Outer half of a toy warrior's left arm, with gauntlet and closed fist, bent at the elbow. Datum: the shoulder axis, in the arm's seam plane.

The shoulder guard is two halves that part on the same seam and close on the arm from either side. It has an opening 24.3 mm fore and aft and 9.45 mm outward from the seam. Inside it, 4 mm pegs stand 6.3 mm ahead of and behind the axis, 13.5 mm below it, with their tips 6.2 mm from the seam. Parts of the shoulder joint fill 7.7 mm round the axis. The joint is held by friction and slips at 0.075 N m. The inner half of the arm has 2.9 mm holes in 5.65 mm recesses, 1 mm deep, at the elbow (6 mm forward, 38 down) and in the forearm (25.2 forward, 54.8 down). Tapping screws of 2.6 × 8 mm come through them, with their heads seated 2.8 mm from the seam.

The fist holds a weapon's peg in a socket 10 × 7 mm and 12 mm deep, shared equally by both halves. Its mouth is 54.5 mm forward and 51 down. The weapon weighs 15 g. A child may pull on the hand with 70 N. Nothing may stand more than 25 mm outside the seam. 100,000 a year.

Fingers, gauntlet and socket are shapes for a mould, so this is a hollow ABS half, parted on the seam. Its walls are 1.6 mm thick, but about 3 mm in the fronts of the fingers. The gauntlet's tab at the elbow stands 4.3 mm from the seam. Solid, it would be 2.7 times as thick as the walls and would sink as it cools, so a pocket 2.7 mm deep from the seam cores it and leaves walls of 1.6 to 1.9 mm round it.

The upper arm is 24 mm wide and 9.3 mm deep, and the guard's halves close on it. Its top ends 9.5 mm below the axis, clear of the shoulder joint. Two 4.35 mm holes take the guard's pegs. A hard pull on the hand, along the seam's plane, turns the arm until the pull runs through the shoulder axis. It then passes 8 mm from the middle of the pegs, which stand 12.6 mm apart. With both halves sharing 70 N over four pegs, the worst peg takes at most 70/4 + 70 × 8/(2 × 12.6) = 39.7 N, and its wall bears 39.7/(4 × 1.6) = 6.2 MPa. A pull square to the seam can't turn the joint. It acts 62 mm below the axis and tilts the arm on its pegs, whose holes in the two halves lie about 15 mm apart: 70 × (62 − 13.5)/(2 × 15) = 113 N a peg, or 18 MPa in its wall. ABS yields at about 40 MPa. The sideways pull also twists the arm in the guard's opening and bends the pegs, which these sums leave out, so it must be tried with 70 N on the first mouldings.

The forearm points forward, 30° below horizontal. Posts of 5.5 mm with 2.1 mm pilots stand at the elbow and in the forearm, and enter the inner half's recesses by 1 mm. The forearm post is backed by the raised fin on the gauntlet, which stands 16 mm from the seam.

Half of the socket is cut 3.5 mm deep into the fist, and 1 mm ribs round it guide the weapon's peg. All grooves run so that they open outward.

The part in CadQuery (millimetres):

```python
"""Left arm outer."""

import math
import cadquery as cq

THIN = 1.6
DRAFT = 1
FINE = 0.6
PILOT = 2.1
POST = 5.5
NEST = 1
ARM_PEGS, ARM_PEG = [(-6.3, -13.5), (6.3, -13.5)], 4
ELBOW, ELBOW_BEND, ELBOW_D, ELBOW_HALF = (-6, -38), 30, 12, 12.3
ARM_SCREWS = [(0, 0), (25, 5)]
SOCKET_AT, SOCKET, SOCKET_DEPTH = 48.5, (10, 7), 12
UPPER_ARM = [(-46, 4, 9, 6.5, 0.5), (-42, 9.5, 11.5, 8.8, 0.55), (-36, 12, 12, 9.3, 0.55), (-20, 12, 12, 9.3, 0.55), (-9.5, 12, 12, 9.3, 0.55)]
GAUNTLET = [(-13, -5, 11.5, 5, 0.45), (-9, 0, 14, 9.6, 0.5), (0, 5.5, 15.2, 11.4, 0.55), (9, 11, 15.3, 12, 0.55), (16, 14.5, 15, 12.2, 0.55), (25, 13.9, 14, 12.2, 0.52),
            (30, 12.9, 13.1, 11.8, 0.5), (35, 10.8, 11.6, 10.6, 0.5), (39, 8.5, 9.5, 8.5, 0.5)]
GAUNTLET_TAB, GAUNTLET_TAB_HALF, GAUNTLET_GROOVES = [(1, -4), (4, -16.6), (11, -17), (19, -12), (19, -4)], 4.3, (24.5, 28.8)
GAUNTLET_POCKET = [(3.6, -7.8), (5.4, -14.8), (10.6, -15.3), (13, -13.8)]  # cores the tab, clear of the gauntlet's own wall
FIN_GROOVE = 21
GAUNTLET_FIN = [(7, -1, 5, 11, 0.3), (13, 2, 8, 14.6, 0.3), (21, 3, 9, 16, 0.3), (28, 2, 8, 14.8, 0.3), (31.5, 0, 6, 10, 0.3)]
FIST = [(-13, 57.5, -39.5, 7.5, 0.2, 0.5), (-12, 60, -36.4, 11, 0.14, 0.5), (-9, 62.4, -34, 13.2, 0.1, 0.55), (-4, 62.8, -33, 13.8, 0.1, 0.55), (6, 62.8, -33.4, 13.6, 0.14, 0.55),
        (13, 62.3, -35.4, 13, 0.2, 0.5), (16.6, 61.5, -38, 11.8, 0.22, 0.5), (18, 59.5, -41.5, 8.5, 0.25, 0.5)]
FINGER_GAPS, FINGER_DEPTH = (-4, 3.6, 11), 1.7


def polar(r, angle, at=(0, 0)):
    return (at[0] + r * math.cos(math.radians(angle)), at[1] + r * math.sin(math.radians(angle)))


SIDE = cq.Plane.named("YZ")
UPRIGHT = cq.Plane((0, 0, 0), (0, 0, 1), (1, 0, 0))
FOREARM = cq.Plane((0, *ELBOW), (0, *polar(-1, ELBOW_BEND)), (1, 0, 0))  # along the forearm, and down
FINGERS = cq.Plane(FOREARM.origin, FOREARM.yDir, (1, 0, 0))  # down the fingers, and back


def block(plane, at, width, height, start, end, taper):
    """A rectangular block square to a plane: width by height at start, and narrower toward end by the taper."""
    less = 2 * abs(end - start) * math.tan(math.radians(taper))
    return (
        cq.Workplane(plane)
        .workplane(offset=start)
        .center(*at)
        .rect(width, height)
        .workplane(offset=end - start)
        .rect(width - less, height - less)
        .loft(ruled=True)
    )


def pins(plane, places, d, start, end, draft=DRAFT):
    """Round posts or holes square to a plane: d across at start, and wider toward end by the draft."""
    length = abs(end - start)
    far = d / 2 + length * math.tan(math.radians(draft))
    way = plane.zDir * math.copysign(1, end - start)
    seats = [plane.toWorldCoords((*at, start)) for at in places]
    solids = [cq.Solid.makeCone(d / 2, far, length, seat, way) if draft else cq.Solid.makeCylinder(d / 2, length, seat, way) for seat in seats]
    return cq.Workplane(obj=cq.Compound.makeCompound(solids))


def pilots(plane, places, mouth, end):
    """Holes for tapping screws."""
    return pins(plane, places, PILOT, mouth, end, -FINE)


def recess(at, width, length, body):
    """A cutter for a groove across the forearm: all that lies over a strip and outside the shrunk body."""
    return block(FOREARM, (at, 0), width, length, -1, 44, -FINE).cut(body)


def section(row, tilt, lean):
    """Half an outline across X, standing just below z = 0. It leans in from the seam for draft, and an end section tilts for the same reason."""
    x, behind, ahead, high, full_behind, full_ahead = row
    middle, half, foot = (ahead - behind) / 2, (ahead + behind) / 2, -0.1
    lean = min(lean * high, half / 3)
    quarters = [[(way * half, foot), (way * (half - lean * (0.05 + 0.7 * full) - half * max(0.25 - full, 0)), high * max(0.05 + 0.7 * full, 0.225)), (way * (half - lean) * (0.3 + 0.7 * full), high)] for way, full in ((1, full_ahead), (-1, full_behind))]
    a, b, c, d, e, f, g = [cq.Vector(x + tilt * z, middle + y, z) for y, z in quarters[0] + [(0, high)] + quarters[1][::-1]]
    # the uniform cubic B-spline with these seven poles, through its knots
    points = [a, (b * 3 + c * 7 + d * 2) / 12, (c + d * 4 + e) / 6, (d * 2 + e * 7 + f * 3) / 12, g]
    curve = cq.Edge.makeSpline(points, tangents=[(b - a) * 3, (g - f) * 3], parameters=[0.0, 1.0, 2.0, 3.0, 4.0], scale=False)
    return cq.Wire.assembleEdges([curve, cq.Edge.makeLine(g, a)])


def even(rows, count):
    """Rows at even steps, on curves that pass through the given ones and never overshoot them."""
    steps = [math.hypot(b[0] - a[0], max(abs(v - u) for u, v in zip(a[1:4], b[1:4]))) for a, b in zip(rows, rows[1:])]
    rates = [[(v - u) / h for u, v in zip(a, b)] for a, b, h in zip(rows, rows[1:], steps)]
    slopes = [rates[0], *([2 * p * q / (p + q) if p * q > 0 else 0 for p, q in zip(a, b)] for a, b in zip(rates, rates[1:])), rates[-1]]
    out = []
    for i in range(count):
        s, k = i * sum(steps) / (count - 1), 0
        while k < len(steps) - 1 and s > steps[k]:
            s, k = s - steps[k], k + 1
        t, h = s / steps[k], steps[k]
        out.append([(1 + 2 * t) * (1 - t) ** 2 * a + t * (1 - t) ** 2 * h * p + t * t * (3 - 2 * t) * b + t * t * (t - 1) * h * q for a, b, p, q in zip(rows[k], rows[k + 1], slopes[k], slopes[k + 1])])
    return out


def row_at(rows, x):
    """The row at x, straight between its neighbours."""
    x = min(max(x, rows[0][0]), rows[-1][0])
    a, b = next((a, b) for a, b in zip(rows, rows[1:]) if x <= b[0])
    return [u + (v - u) * (x - a[0]) / (b[0] - a[0]) for u, v in zip(a, b)]


def inset(rows, wall):
    """The rows of a surface that lies a wall further in."""
    first, last = rows[0][0] + wall, rows[-1][0] - wall
    ball = [polar(wall, angle) for angle in range(0, 181, 10)]
    out = []
    for row in rows:
        x = first + (row[0] - rows[0][0]) * (last - first) / (rows[-1][0] - rows[0][0])
        near = [(row_at(rows, x + dx), dy) for dx, dy in ball]
        out.append([x, *(min(r[i] - dy for r, dy in near) for i in (1, 2, 3)), *row_at(rows, x)[4:]])
    return out


def hull(rows, plane, wall=0, count=16):
    """Half of a smooth body, lofted along the plane's x through rows (x, behind, ahead, high, fullness behind, fullness ahead) and standing on the plane."""
    rows = [(*row, row[4])[:6] for row in rows]
    if wall:
        rows = inset(even(rows, 60), wall)
    rows = even(rows, count)
    draft, wires = math.tan(math.radians(1.5 * DRAFT)), []
    for k, row in enumerate(rows):
        a, b = rows[max(k - 1, 0)], rows[min(k + 1, len(rows) - 1)]
        steep = min(math.hypot(1, max(abs(b[1] - a[1]), abs(b[2] - a[2])) / (b[0] - a[0])), 2)
        place = (row[0] - rows[0][0]) / (rows[-1][0] - rows[0][0])
        wires.append(section(row, draft * (1 - 2 * place), draft * steep).moved(cq.Location(plane)))
    above = cq.Workplane(plane).box(300, 300, 100, centered=(True, True, False))
    return cq.Workplane(obj=cq.Solid.makeLoft(wires)).intersect(above)


def arm_bodies(wall=0):
    """Upper arm, gauntlet, and the fist without its fingers."""
    fist = [(at, front - 1.5, back, half, full - 0.09, rear) for at, front, back, half, full, rear in FIST]
    return hull(UPPER_ARM, UPRIGHT, wall, count=12), hull(GAUNTLET, FOREARM, wall), hull(fist, FINGERS, wall)


def fist_socket(grown=0, depth=SOCKET[1] / 2, taper=DRAFT):
    return block(FOREARM, (SOCKET_AT, FIST[0][0] + SOCKET_DEPTH - 10), SOCKET[0] + 2 * grown, 20 + 2 * grown, 0, depth, taper)


def socket_ribs():
    """Ribs round the fist's socket, with one at its side that guides the weapon's peg."""
    guide = block(FOREARM, (SOCKET_AT, FIST[0][0] + SOCKET_DEPTH - 9.5), 1.3, 20, 15, SOCKET[1] / 2, FINE)
    return fist_socket(1.1, 15, -FINE).cut(fist_socket(0.1, 15, FINE)).union(guide)


def creased(rows, plane, at, count=16):
    """A bulge with a groove across it."""
    return hull(rows, plane, count=count).cut(recess(at, 0.7, 130, hull(rows, plane, 0.5, count=count)))


def arm_half(bulge):
    """What both halves share, hollow: upper arm, elbow boss, gauntlet with its tab and grooves, and the fist with its fingers and socket."""
    fingers = []
    for at, front, back, half, *full in even(FIST, 56):
        dip = sum(math.exp(-((at - gap) / 1.15) ** 2) for gap in FINGER_GAPS) * FINGER_DEPTH
        fingers.append((at, front - dip * 0.8, back, half - dip / 12, full[0] - dip / 16, full[1]))

    half = hull(GAUNTLET, FOREARM)
    for at in GAUNTLET_GROOVES:
        half = half.cut(recess(at, 0.8, 50, hull(GAUNTLET, FOREARM, 0.5)))
    half = half.union(hull(UPPER_ARM, UPRIGHT, count=12)).union(hull(fingers, FINGERS, count=56)).union(bulge)

    tab_outline = cq.Sketch().polygon(GAUNTLET_TAB + GAUNTLET_TAB[:1]).vertices().fillet(2.5)
    tab = (
        cq.Workplane(FOREARM)
        .placeSketch(tab_outline)
        .extrude(GAUNTLET_TAB_HALF, taper=3 * DRAFT)
        .faces(">X")
        .edges()
        .fillet(1.2)
    )
    half = half.union(tab).union(pins(FOREARM, [(0, 0)], ELBOW_D, ELBOW_HALF, 5, 4))

    for room in arm_bodies(THIN):
        half = half.cut(room)
    pocket = cq.Workplane(FOREARM).polyline(GAUNTLET_POCKET).close().extrude(GAUNTLET_TAB_HALF - THIN, taper=3 * DRAFT)
    half = half.cut(pocket)  # against sinking

    return (
        half.union(socket_ribs().intersect(arm_bodies(THIN / 2)[2]))
        .cut(fist_socket())
        .cut(pins(SIDE, ARM_PEGS, ARM_PEG + 0.35, 4, 12, 0))
    )


def make_left_arm_outer():
    fin_post = pins(FOREARM, ARM_SCREWS[1:], POST + 0.3, 9.9, 16, FINE).intersect(hull(GAUNTLET_FIN, FOREARM, THIN / 2, count=8))
    return (
        arm_half(creased(GAUNTLET_FIN, FOREARM, FIN_GROOVE, count=8))
        .cut(hull(GAUNTLET_FIN, FOREARM, THIN, count=8))
        .union(pins(FOREARM, ARM_SCREWS[:1], POST, -NEST, 11, FINE))
        .union(pins(FOREARM, ARM_SCREWS[1:], POST, -NEST, 10.1, FINE))
        .union(fin_post)
        .cut(pilots(FOREARM, ARM_SCREWS, -NEST, 10))
        .cut(pins(FOREARM, [(0, 0)], ELBOW_D - 4.5, ELBOW_HALF - 0.7, ELBOW_HALF, 20))
    )


result = make_left_arm_outer()
```
